Upper body of an N scale tank locomotive: smokebox, boiler, chimney, dome, sandboxes, side tanks, cab and coal bunker, in black. x is measured from the third axle, z from the flange bottoms.

- It rests at z = 9 in front and at z = 10.3 from x = -13.1 back, and stays between the buffer faces at x = -38.2 and 40.4.
- Inside, clear a weight 7.2 mm wide reaching z = 20.2 under the boiler and 17.2 mm wide at the tanks, and a 12 mm motor sloping down into the bunker.
- One 1.7 mm tapping screw comes up at x = -26.8 and ends at z = 12.8. At the rear a sprung catch, 2.4 mm wide, hooks in at x = 35, z = 18.6.
- Separate fittings with 0.82 mm flatted pegs stand on the boiler and front running board.
- The cab's roof is a separate part, cemented on at z = 21.7. Clear panes are cemented inside the cab.
- At the front running board, clear the first wheels' flanges, which reach z = 9 at x = -19.5, and let through two posts, 1 mm long and 0.8 mm wide, that rise to z = 11.3 at x = -22.1, y = ±5.3.
- Four lugs on the chassis, 17.4 mm across their outer faces, stand 1 mm up inside the side walls and centre the body.
- Owners remove it often. Rivets, pipes and windows should show.
- 10,000 a year.

A one-piece body has no glued seams along the boiler, and 10,000 a year pays for the tool. It is moulded in ABS, which holds fine detail and takes paint well. Four slides form the sides and ends. The two side slides meet along the crown and leave a fine parting line on boiler, chimney and dome, so they must close tightly there.

The underside is open, and the hollow roughly follows the outside to leave room for weight and motor. Most tank and cab walls are about 1 mm thick. The smokebox's sides are about 2 mm, so they may show sink marks. The screw's boss is solid above its hole and up to 3.7 mm across where it joins the crown, so a sink is likeliest there, just behind the chimney; the body should be gated near it, so that it can be packed as it cools. Faces have draft toward the slides. Pipes are half sunk in the boiler and rivets stand about 0.1 mm proud, so the slides can draw off them.

The screw enters a round boss under the smokebox, with a 1.3 mm hole to z = 13.5, 0.7 mm beyond its tip. The rear catch snaps into a window 2.8 mm wide in the back of the bunker, which costs a visible opening but saves a second screw.

Peg holes are 0.9 mm with a flat, so each fitting goes in facing the right way.

CAD program (CadQuery, mm):

```python
"""Body."""

import cadquery as cq
from math import cos, radians, sin, tan

SIDES = (-1, 1)  # the right-hand side, +y, repeats the left
DRAFT = 1
AXLE_PITCH = 9.75
AXLES = [i * AXLE_PITCH for i in range(-2, 3)]
MIDDLE, END = 1.1, 35  # midway between the buffer beams, and from there to their faces
FRONT, REAR = MIDDLE - END, MIDDLE + END
BODY_SCREW_X = -26.8
BUFFER_Y = 5.5
BOARD_Z, FLOOR_Z = 9, 10.3  # undersides of the front running board and of the tanks
BOARD_TOP = 10  # the front running board is a full wall thick
SADDLE_X, SADDLE_Y = (-22.6, -21.6), (4.9, 5.7)
CATCH_X, CATCH_Z, CATCH_Y = 34.85, 18.6, 1.2
WALL = 0.9
BOILER_Z, BOILER_R, SMOKEBOX_R, SMOKEBOX_X, SKIRT_Y, SKIRT_Z, CROWN_Z = 16.1, 5.2, 5.9, (-31, -21.4), 4.7, 11.9, 20.4
BODY_Y, TANK_X, TANK_Z, CAB_X, CAB_Z, BUNKER_X = 9.7, -13.1, 17.1, (14.4, 31.3), 21.7, 37.1
COAL_X, COAL_Y, COAL_Z = 36.1, 7.2, 24.6
ROOM_Y = BODY_Y - WALL
CHIMNEY_X, DOME_X, SANDBOXES, WHISTLE_X = -28.1, -12, (-18.1, 8.65), 5.4
BANDS = (-16.6, -2.4, 4.3, 6.3, 10.5)
WINDOWS, WINDOW_W, WINDOW_Z = (17.5, 21.2), 2.6, (17.7, 20.6)  # pillars and lintel are a full wall wide
DOORWAY_X = (23.6, 27.7)
SPECTACLE_Y = (5.7, 8)
NOTCH_X, NOTCH_Z = (-13.3, -6.1), (11.35, 12.3)  # its sill is a full wall thick
DOOR_X = (24.1, 27.3)
SEAM_X, SEAM_PITCH, RIVET_PITCH = -9.2, 4.17, 0.75
TANK_FRONT_Z, SLOPE_X = 16.3, -5  # the tanks' tops slope down toward the front
COVERS, PLUGS = [(8.2, 33, 1.5), (13.2, 34, 1.4)], [(-14.9, 0, 1.1), (-13.9, -10, 0.7), (7, 26, 0.45), (9.4, 34, 0.45), (11, 34, 0.45), (12, 22, 0.45), (5.1, 19, 0.45)]  # x, degrees, diameter
CLIPS = [(-11.8, (17.95, 19.7)), (-8.8, (17.15, 18.2)), (1.5, (19.65, 21))]  # x and heights of the pipe clips
FITTING_PEG = 0.9
BELL_X, PREHEATER_FEET, VALVE_X, PUMP_AT, LAMP_X = -24.2, (-4.5, 2.1), 12.5, (-19.4, 6.6), -32.6
FEED_X, DRAIN_X = (-8.5, -7.6), (-3.5, 2.9)
PIPES = [  # diameter; x and degrees up the boiler's side at each corner
    (0.5, [(FEED_X[0], 84), (FEED_X[0], 42), (-17.2, 30), (-17.2, -22)]),
    (0.5, [(FEED_X[1], 84), (FEED_X[1], 31), (-16, 20), (-16, -22)]),
    (0.42, [(DRAIN_X[0], 68), (DRAIN_X[0], 18), (-14.2, 12)]),
    (0.42, [(DRAIN_X[1], 68), (DRAIN_X[1], 18), (4, 17)]),
    (0.28, [(-15.5, 48), (14.6, 48)]),
    (0.32, [(-10.5, 62), (14.6, 62)]),
    (0.4, [(-20.9, -20), (-20.9, 52), (-14, 56)]),
]
SMOKEBOX_PIPES = [(0.45, [(-28.5, 60), (-21.5, 60)]), (0.3, [(-30.3, 7), (-22.3, 7), (-22.3, 52)]), (0.35, [(-30, -9), (-21.8, -9), (-21.8, 50)])]


def polar(start, length, angle):
    return start[0] + length * cos(radians(angle)), start[1] + length * sin(radians(angle))


def span(size):
    return sorted(size) if isinstance(size, (tuple, list)) else (-size, size)


def chances(seed):
    """Repeatable random numbers between 0 and 1 (a Mersenne Twister's first 312)."""
    mask = 0xFFFFFFFF
    words = [19650218]
    for i in range(1, 624):
        words.append((1812433253 * (words[-1] ^ (words[-1] >> 30)) + i) & mask)

    def mixed(i, factor):
        return words[i] ^ ((words[i - 1] ^ (words[i - 1] >> 30)) * factor)

    for i in [*range(1, 624), 1]:
        words[i] = (mixed(i, 1664525) + seed) & mask
        if i == 623:
            words[0] = words[i]
    for i in [*range(2, 624), 1]:
        words[i] = (mixed(i, 1566083941) - i) & mask
        if i == 623:
            words[0] = words[i]
    words[0] = 0x80000000

    drawn = []
    for i in range(624):
        y = (words[i] & 0x80000000) | (words[(i + 1) % 624] & 0x7FFFFFFF)
        words[i] = words[(i + 397) % 624] ^ (y >> 1) ^ (0x9908B0DF * (y & 1))
        y = words[i]
        y ^= y >> 11
        y ^= (y << 7) & 0x9D2C5680
        y ^= (y << 15) & 0xEFC60000
        drawn.append(y ^ (y >> 18))
    for a, b in zip(drawn[::2], drawn[1::2]):
        yield ((a >> 5) * 67108864 + (b >> 6)) / 2**53


def block(x, y, z, draft=0):
    """A block between two values on each axis (one value: so far each way), narrowing upward by its draft."""
    (x0, x1), (y0, y1), (z0, z1) = span(x), span(y), span(z)
    plan = cq.Workplane("XY", origin=((x0 + x1) / 2, (y0 + y1) / 2, z0)).rect(x1 - x0, y1 - y0)
    return plan.extrude(z1 - z0, taper=draft)


def outline(points):
    return cq.Sketch().face(cq.Wire.makePolygon([cq.Vector(a, b, 0) for a, b in points], close=True))


def across(side, y):
    """A side sketch in x and z, extruded with draft so far each way from the centre plane."""
    half = cq.Workplane("XY").placeSketch(side).extrude(y, taper=DRAFT).rotate((0, 0, 0), (1, 0, 0), 90)
    return half.union(half.mirror("XZ"))


def panel(x, z, y, radius=0):
    """A side rectangle, extruded with draft so far each way from the centre plane."""
    side = cq.Sketch().push([(sum(x) / 2, sum(z) / 2)]).rect(x[1] - x[0], z[1] - z[0]).reset()
    if radius:
        side = side.vertices().fillet(radius).reset()
    return across(side, y)


def section(half, x):
    """A symmetrical cross-section, given by its half at +y, extruded between two values of x."""
    points = half + [(-y, z) for y, z in reversed(half)]
    return cq.Workplane("YZ", origin=(x[0], 0, 0)).polyline(points).close().extrude(x[1] - x[0])


def both_sides(left):
    return left.newObject([left.val(), left.val().mirror("XZ")])


def turned(profile, at=(0, 0, 0), axis=(0, 0, 1)):
    """A revolved profile of (radius, height), or (radius, height, fillet), about an axis through a point."""
    half = outline([p[:2] for p in profile])
    for p in profile:
        if len(p) == 3:
            half = half.vertices(cq.selectors.NearestToPointSelector((p[0], p[1], 0))).fillet(p[2]).reset()
    solid = cq.Workplane("XZ").placeSketch(half).revolve(360, (0, 0, 0), (0, 1, 0)).val()
    return cq.Workplane(obj=solid.moved(cq.Plane(origin=at, normal=axis).location))


def flatted(x, y, z, d):
    """An upright pin with a flat toward the rear."""
    pin = cq.Workplane("XY", origin=(x, y, z[0])).circle(d / 2).extrude(z[1] - z[0])
    return pin.cut(block((x + 0.35 * d, x + d), (y - d, y + d), z))


def pipe(corners, d, bend, toward):
    """A round pipe through corners."""
    edges, at = [], corners[0]
    for before, corner, after in zip(corners, corners[1:], corners[2:]):
        a, b = (corner - before).normalized(), (after - corner).normalized()
        reach = bend * tan(a.getAngle(b) / 2)
        start, end = corner - a * reach, corner + b * reach
        edges += [cq.Edge.makeLine(at, start), cq.Edge.makeTangentArc(start, a, end)]
        at = end
    edges.append(cq.Edge.makeLine(at, corners[-1]))
    path = cq.Wire.assembleEdges(edges)
    start = cq.Plane(origin=corners[0], xDir=toward, normal=corners[1] - corners[0])
    return cq.Workplane(start).circle(d / 2).sweep(path, transition="transformed")


def rivet_heads(spots, way, r=0.17):
    heads = [cq.Solid.makeCone(r, r - 0.07, 0.12, cq.Vector(at), cq.Vector(way)) for at in spots]
    return cq.Workplane(obj=cq.Compound.makeCompound(heads))


def on_boiler(corners, r):
    """Corners (x, degrees up the left side) on a boiler of radius r, with more between them where they go round it."""
    spots = [corners[0]]
    for (x0, a0), (x1, a1) in zip(corners, corners[1:]):
        steps = 1 + int(abs(a1 - a0) / 24)
        spots += [(x0 + (x1 - x0) * i / steps, a0 + (a1 - a0) * i / steps) for i in range(1, steps + 1)]
    return [cq.Vector(x, *polar((0, BOILER_Z), r, 180 - angle)) for x, angle in spots]


def body_room():
    """The hollow under the body, with the holes for pegs and screw."""
    room = (
        block((SMOKEBOX_X[0] + WALL, CAB_X[0] + 2), SKIRT_Y - WALL, (BOARD_Z, CROWN_Z), DRAFT)
        .edges("|X and >Z").fillet(3.5)
        .union(block((-29.4, -24.9), 5.9, (BOARD_Z, 13.4), DRAFT))
        .union(block((TANK_X + 1.1, 0), ROOM_Y - 1, (FLOOR_Z, 15.1), DRAFT))
        .union(block((-5, BUNKER_X - 1.1), ROOM_Y, (FLOOR_Z, 16), DRAFT))
        .union(block((CAB_X[0] + 1.05, CAB_X[1] - 1), ROOM_Y, (FLOOR_Z, CAB_Z), DRAFT))
        .union(block((CAB_X[1] - 2, COAL_X - 1), COAL_Y - 1, (FLOOR_Z, CAB_Z - 1.2), DRAFT))
        .union(block((CAB_X[1] + 1.1, COAL_X - 1.3), 4.4, (CAB_Z - 2, COAL_Z - 1.1), DRAFT))
        .union(turned([(0, 18), (1.9, 18), (1.75, 25, 1.1), (0, 25)], (DOME_X, 0, 0)))
    )
    for x in SANDBOXES:
        room = room.union(block((x - 0.9, x + 0.9), 1.7, (18, 22.4), DRAFT))
    for x in (BELL_X, *PREHEATER_FEET, WHISTLE_X, VALVE_X):
        room = room.union(flatted(x, 0, (CROWN_Z - 1, CROWN_Z + 2), FITTING_PEG))
    for x, y in (PUMP_AT, (LAMP_X, BUFFER_Y)):
        for side in SIDES:
            room = room.union(flatted(x, side * y, (BOARD_Z, BOARD_TOP + 0.02), FITTING_PEG))
    for side in SIDES:
        room = room.union(block((SADDLE_X[0] - 0.1, SADDLE_X[1] + 0.1), (side * 3, side * (SADDLE_Y[1] + 0.1)), (BOARD_Z, BOARD_TOP + 0.05)))
    room = room.union(block((AXLES[0] - 2.1, AXLES[0] + 2.1), SKIRT_Y, (BOARD_Z, BOARD_TOP + 0.15)))  # room for the first flanges
    room = room.cut(turned([(0, BOARD_Z), (1.7, BOARD_Z), (1.85, CROWN_Z + 1), (0, CROWN_Z + 1)], (BODY_SCREW_X, 0, 0)))
    return room.union(cq.Workplane("XY", origin=(BODY_SCREW_X, 0, BOARD_Z)).circle(1.3 / 2).extrude(4.5))


def body_pipes():
    """Pipes and handrails, half sunk in the left side of the boiler."""
    clips = cq.Workplane()
    for x, z in CLIPS:
        clips = clips.add(block((x - 0.2, x + 0.2), (-SMOKEBOX_R, 0), z))
    pipes = (
        cq.Workplane("YZ", origin=(TANK_X, 0, BOILER_Z))
        .circle(BOILER_R + 0.75 / 2)
        .extrude(CAB_X[0] - TANK_X)
        .intersect(clips)
    )
    for runs, r in ((PIPES, BOILER_R), (SMOKEBOX_PIPES, SMOKEBOX_R)):
        for d, corners in runs:
            path = on_boiler(corners, r + 0.04)
            inward = cq.Vector(path[0].x, 0, BOILER_Z) - path[0]
            way = (path[1] - path[0]).normalized()
            pipes = pipes.union(pipe(path, d, 0.8, inward - way * inward.dot(way)))
            for a, b in zip(path, path[1:]):  # filled in behind, where the slide can't reach
                if abs(b.x - a.x) > 2 and a.z > BOILER_Z + 2:
                    end, up = (b - a).normalized() * 0.5, cq.Vector(0, 0, d / 2 + 0.01)
                    strip = cq.Wire.makePolygon([a + end, b - end, b - end + up, a + end + up], close=True)
                    fill = cq.Solid.extrudeLinear(cq.Face.makeFromWires(strip), cq.Vector(0, 0.7, 0))
                    pipes = pipes.union(cq.Workplane(obj=fill))
    return pipes


def body_relief():
    """What stands out of the left side: valves, rails, frames, steps and rivets."""
    face = -BODY_Y
    relief = block((DOOR_X[0] + 0.4, DOOR_X[1] - 0.4), (face - 0.08, face + 0.1), (11.6, 15.1))  # door panel
    for x, angle, d in COVERS + PLUGS:  # bolted washout covers; clack valves and studs
        y, z = polar((0, BOILER_Z), BOILER_R, 180 - angle)
        seat = cq.Plane(origin=(x, y, z), normal=(0, y, z - BOILER_Z))
        relief = relief.union(turned([(0, -0.3), (d / 2, -0.3), (d / 2 - 0.08, 0.15), (d / 6, 0.17), (0, 0.25)], seat.origin, seat.zDir))
        if (x, angle, d) in COVERS:
            bolts = [seat.toWorldCoords((*polar((0, 0), d / 2 - 0.26, 45 * i), 0.12)) for i in range(8)]
            relief = relief.union(rivet_heads(bolts, (0, -1, 0.3), 0.13))
    relief = relief.union(rivet_heads([(-23.6, *polar((0, BOILER_Z), SMOKEBOX_R - 0.02, 180 - angle)) for angle in (18, 26)], (0, -1, 0.4)))
    dogs = [(SMOKEBOX_X[0] - 0.07, *polar((0, BOILER_Z), 5.15, 180 - angle)) for angle in (-72, -40, 0, 40, 72)]
    relief = relief.union(rivet_heads(dogs, (-1, 0, 0), 0.28))  # dogs of the smokebox door
    relief = relief.union(turned([(0, 0), (0.7, 0), (0.65, 1), (0.3, 1.05), (0.25, 1.4), (0, 1.4)], (DOME_X, -2.2, 21.4), (0, -1, 0)))  # valve on the dome, with its handwheel
    relief = relief.union(rivet_heads([(x, -3.19, z) for x, z in (polar((DOME_X, 21.4), 0.48, 60 * i) for i in range(6))], (0, -1, 0)))
    relief = relief.union(turned([(0, -0.1), (0.2, -0.1), (0.15, 0.35), (0, 0.35)], (COAL_X, -5.5, 21.2), (1, 0, 0)))  # tool hook on the bunker
    relief = relief.union(turned([(0, 0), (0.7, 0), (0.65, 2.6), (0.35, 2.65), (0.3, 3), (0, 3)], (-23.5, -4.3, 10.5), (0, -1, 0)))
    for z in (13.4, 18.6):  # hinges of the smokebox door
        relief = relief.union(block((SMOKEBOX_X[0] - 1, SMOKEBOX_X[0] + 0.2), (-4.2, 0), (z - 0.2, z + 0.2)))
    relief = relief.union(cq.Workplane("XZ", origin=(0, -6.8, 0)).moveTo(-26.6, 13.1).ellipse(0.7, 0.3).extrude(0.25))

    proud = (face - 0.25, face + 0.1)
    for x in WINDOWS:  # window frames and beading
        w, (z0, z1) = WINDOW_W / 2, WINDOW_Z
        frame = block((x - w - 0.45, x + w + 0.45), proud, (z0 - 0.45, z1 + 0.45)).edges("|Y").fillet(0.3)
        relief = relief.union(frame.cut(block((x - w - 0.175, x + w + 0.175), proud, (z0 - 0.175, z1 + 0.175))))
    for x0, x1, z in ((CAB_X[0] + 0.3, DOORWAY_X[0], 16.95), (DOORWAY_X[1], BUNKER_X - 0.3, 16.75)):
        relief = relief.union(block((x0, x1), proud, (z - 0.15, z + 0.15)))
    side = cq.Workplane("XZ", origin=(0, face + 0.1, 0))
    rail = [(31, 12.25), (35, 12.25), (36.8, 12.7), (36.8, 13), (35, 12.55), (31, 12.55)]
    steps = [(12.7, 15.6), (10.7, 13.5), (25.1, 15.5), (32.5, 13.6), (34.2, 15.3)]
    relief = (
        relief.union(side.polyline(rail).close().extrude(0.35))  # rail on the bunker
        .union(side.pushPoints([(x, 14.3) for x in DOOR_X]).slot2D(5.2, 0.3, 90).extrude(0.35))  # door handrails
        .union(side.pushPoints([(30.4, 15.1)]).slot2D(2.6, 0.3, 90).extrude(0.35))
        .union(side.pushPoints(steps).slot2D(1.3, 0.3).extrude(0.35))  # steps and door handle
    )

    seams = [SEAM_X + i * SEAM_PITCH for i in range(7)] + [16.4, 23.3, 28.3]
    heads = [(x, 12 + i * RIVET_PITCH) for x in seams for i in range(6) if x > NOTCH_X[1] or i]
    heads += [(NOTCH_X[1] + 0.6 + i * RIVET_PITCH, 11.2) for i in range(55)]
    heads += [(SEAM_X + i * RIVET_PITCH, NOTCH_Z[1] + 0.3) for i in range(-4, 5)]
    heads += [(28.3, 17.6 + i * RIVET_PITCH) for i in range(5)] + [(29.7, z) for z in (19.3, 20.3)]
    top_row = [TANK_X + 0.6 + i * RIVET_PITCH for i in range(36)]
    heads += [(x, TANK_Z - 0.45 - (TANK_Z - TANK_FRONT_Z) * max(0, (SLOPE_X - x) / (SLOPE_X - TANK_X))) for x in top_row]
    return relief.union(rivet_heads([(x, face + 0.02, z) for x, z in heads], (0, -1, 0)))


def body_openings():
    """Cab windows, doorway and the recess over the valve gear, in the left wall."""
    wall = (-BODY_Y - 1, -ROOM_Y + 0.4)
    openings = block(DOORWAY_X, wall, (TANK_Z, CAB_Z + 1))
    openings = openings.cut(block((DOOR_X[0] - 0.1, DOOR_X[0] + 0.4), wall, (TANK_Z, 18)))  # top of the door's post
    for x in WINDOWS:
        openings = openings.union(block((x - WINDOW_W / 2, x + WINDOW_W / 2), wall, WINDOW_Z))
    return openings.union(block(NOTCH_X, (wall[0], WALL - BODY_Y), NOTCH_Z))


def spectacles():
    """The cab's front windows, open upward to the roof."""
    return both_sides(block((CAB_X[0] - 0.5, CAB_X[0] + 1.5), SPECTACLE_Y, (18.8, CAB_Z + 1)))


CHIMNEY_BORE = [(0, 24.2), (0.4, 24.2), (0.46, 27.1), (1.15, 27.8), (1.17, 28.5), (0, 28.5)]


def body_boiler():
    """Smokebox and barrel, with chimney, dome and sandboxes."""
    along = dict(at=(0, 0, BOILER_Z), axis=(1, 0, 0))
    nose, throat = SMOKEBOX_X
    bands = [p for x in BANDS for p in ((BOILER_R, x - 0.25), (BOILER_R + 0.08, x - 0.22), (BOILER_R + 0.08, x + 0.22), (BOILER_R, x + 0.25))]
    boiler = turned([(0, nose - 1.7), (2.4, nose - 1.55, 8), (4.6, nose - 0.8), (4.8, nose - 0.15), (SMOKEBOX_R, nose, 0.4), (SMOKEBOX_R, throat - 0.05),
                     (BOILER_R, throat), *bands, (BOILER_R, CAB_X[0] + 0.5), (0, CAB_X[0] + 0.5)], **along)
    boiler = boiler.union(turned([(0, nose - 2.1), (0.35, nose - 2.05), (0.45, nose - 1.4), (0, nose - 1.4)], **along))  # door dart
    boiler = boiler.union(block((throat - 1, TANK_X + 1), SKIRT_Y, (SKIRT_Z, 15)))
    chimney = turned([(0, 21), (1.75, 21), (1.7, 22.1), (1.4, 22.5), (1.35, 23.1), (1.47, 23.3), (1.35, 23.5), (1.38, 26), (1.52, 26.2), (1.4, 26.4),
                      (1.43, 27.5), (1.6, 27.75), (1.55, 27.9), (0, 27.9)], (CHIMNEY_X, 0, 0))
    boiler = boiler.union(chimney.cut(turned(CHIMNEY_BORE, (CHIMNEY_X, 0, 0))))
    boiler = boiler.union(turned([(0, 19.5), (3.05, 19.5), (3, 21.2), (2.8, 21.7), (2.8, 26, 2), (0, 26)], (DOME_X, 0, 0)))
    boiler = boiler.union(panel((FEED_X[0] - 0.4, FEED_X[1] + 0.4), (CROWN_Z + 0.3, BOILER_Z + BOILER_R + 0.35), 0.8))  # feed valve
    for x in SANDBOXES:
        boiler = (
            boiler.union(panel((x - 1.9, x + 1.9), (19.4, 23.3), 2.7, 0.3))
            .union(panel((x - 2.1, x + 2.1), (19.4, 21.15), 2.95, 0.5))  # plinth
            .union(panel((x - 1.3, x + 1.3), (23, 23.5), 1.5))  # lid
            .union(block((x - 1.5, x + 1.5), 2.9, (22.1, 22.4)))  # grab rail
        )
    return boiler


def body_front():
    """Saddle, steam pipe casings and the front running board."""
    nose, throat = SMOKEBOX_X
    return (
        panel((nose + 0.2, throat - 0.1), (8, 15), SKIRT_Y + 0.1)
        .union(panel((-30.6, -23.7), (8, 14.6), 6.9))
        .union(panel((-30.05, -24.25), (8, 11.2), 8.6, 0.6))
        .union(panel((FRONT - 0.1, -13.9), (8, BOARD_TOP + 0.1), 8))
        .cut(block(40, 11, (7, BOARD_Z)))
    )


def body_bunker():
    """The coal space with its boards and its load."""
    lumps = chances(1)

    def uniform(low, high):
        return low + (high - low) * next(lumps)

    bunker = section([(COAL_Y, 16), (COAL_Y, 21.9), (COAL_Y + 0.15, 21.95), (COAL_Y - 0.7, 23.2), (COAL_Y - 1, 23.3), (COAL_Y - 0.9, 23.5),
                      (COAL_Y - 1.7, COAL_Z)], (CAB_X[1], COAL_X))
    coal = cq.Workplane()
    for row in range(4):
        for y in range(-4, 5 - row % 2):
            at = (CAB_X[1] + 0.85 + 1.03 * row, 1.15 * (y + row % 2 / 2) + uniform(-0.15, 0.15), COAL_Z)
            turn = uniform(0, 72)
            height = uniform(0.25, 0.5) + 0.25 * (row in (1, 2))
            foot = [polar((0, 0), 0.8, 72 * k + turn) for k in range(5)]
            coal = coal.add(cq.Workplane("XY", origin=at).polyline(foot).close().extrude(height, taper=30))
    return bunker.union(coal)


def make_body():
    # tanks, cab and bunker
    tanks = [(TANK_X, 9.9), (BUNKER_X, 9.9), (BUNKER_X, TANK_Z), (SLOPE_X, TANK_Z), (TANK_X, TANK_FRONT_Z)]
    overhang = [(BUNKER_X - 2, 14.9), (38.5, 16.6), (38.5, TANK_Z), (BUNKER_X - 2, TANK_Z)]
    body = (
        across(outline(tanks), BODY_Y)
        .union(across(outline(overhang), BODY_Y))
        .union(panel(CAB_X, (9.9, CAB_Z + 0.3), BODY_Y))
    )
    # edge of the running board, sloped so that it fills
    edge = [(BODY_Y + 0.25, FLOOR_Z), (BODY_Y + 0.25, FLOOR_Z + 0.35), (BODY_Y - 0.1, FLOOR_Z + 0.7)]
    body = (
        body.union(section(edge, (TANK_X, BUNKER_X)))
        .cut(block(40, 11, (9, FLOOR_Z)))
        .cut(block(40, 11, (CAB_Z, 23)))
        .union(block((CAB_X[1] - 0.1, CAB_X[1] + 0.1), COAL_Y, (16, CAB_Z)))
    )
    for side in SIDES:  # rear lamps
        body = body.union(turned([(0, 0), (0.95, 0), (0.95, 2.5), (0.7, 2.8), (0, 2.9)], (REAR + 0.1, side * BUFFER_Y, FLOOR_Z), (1, 0, 0)))
        body = body.union(block((REAR + 0.1, 38.4), (side * (BUFFER_Y - 0.7), side * (BUFFER_Y + 0.7)), (8.7, 9.8)))
    body = body.union(body_boiler()).union(body_front()).union(body_bunker())
    body = body.cut(block((CATCH_X - 0.5, COAL_X + 1), CATCH_Y + 0.2, (CATCH_Z - 0.2, CATCH_Z + 1.5)))  # window for the catch
    body = body.union(both_sides(body_pipes()))
    body = body.union(both_sides(body_relief()))
    return body.cut(body_room()).cut(both_sides(body_openings())).cut(spectacles())


result = make_body()
```
